When a die casting machine fires its plunger, the oil ahead of the piston must get back to the tank at once. It comes by hose to the end of the machine's base, and a rigid pipe takes it on from there.

Distances run inward from the outer face of the base's end plate, in mm:

- The end plate (0 to 19) and the tank's wall (1,465 to 1,481) are bored 76.2 in line. The pipe is pushed in from outside and must sit fast and oil-tight in both.
- A baffle in the tank ends at 2,151 and has holes of 81. The oil must come out beyond it.
- There a diffuser 90 thick screws on, with a G2 male thread 24 long and a hexagon of 70.
- The hose outside has the same thread.
- Peak flow is an estimated 33 l/s for a tenth of a second, at low pressure.

Two pipes per machine make 120 a year.

Flow decides this pipe, since the pressure is low. I make the bore 56 mm, about the widest that still leaves a full G2 thread, whose core is 56.7 mm. The peak of 33 l/s then runs at 33,000,000 / 2,463 mm² = 13 m/s, for a tenth of a second.

The outside is a plain 76 mm, because the pipe slides in through two bored plates. Hose and diffuser have male threads, so both of the pipe's are internal, and 8.2 mm of wall remains round them. They are 31 mm deep for studs of 24 mm.

Steel tube of S355 suits this: it is sawn to length, ground down to 76 mm outside where it is thicker, threaded at both ends, and welded to the plates. It needs the grinding because rolled tube of this size is sold as 76.1 mm and may be 0.8 mm over, which would not enter bores of 76.2. It may also be 0.8 mm under; such a tube goes in as it is, and the welds close the gap of up to 0.45 mm round it.

The length is 2,225 mm. Outside, 24 mm stands proud of the end plate for the weld and the hose. Inside, the pipe ends 50 mm beyond the baffle. The diffuser is wider than the baffle's hole and must be screwed on behind it, so its hexagon needs that room for a spanner.

CAD program (CadQuery, mm):

```python
"""Return pipe. z = 0 is its outer end, 24 mm outside the end plate's outer face, and z runs inward.

PIPE_END and BAFFLE_X are counted outward from a point 191 mm inside that face.
"""

from math import ceil
import cadquery as cq

PIPE = {"G2": (59.61, 2.309, 24, 70)}  # ISO 228: diameter, pitch, stud, flats
BAFFLE_X = -1960
RETURN_D = 76
PIPE_END = 215
RETURN_WALL = 10
RETURN_L = PIPE_END - BAFFLE_X + 50


def port_depth(thread):
    """The stud's length, and three pitches for the tap's lead and its chips."""
    _, pitch, stud, _ = PIPE[thread]
    return stud + ceil(6 * pitch) / 2


def port(thread, face, inward):
    """An ISO 228 port in the face."""
    return cq.Workplane("XY", origin=(0, 0, face)).circle(PIPE[thread][0] / 2).extrude(inward * port_depth(thread))


def oil_pipe(d, bore, length, name):
    return (
        cq.Workplane("XY")
        .circle(d / 2)
        .circle(bore / 2)
        .extrude(length)
        .cut(port(name, 0, 1))
        .cut(port(name, length, -1))
    )


result = oil_pipe(RETURN_D, RETURN_D - 2 * RETURN_WALL, RETURN_L, "G2")
```
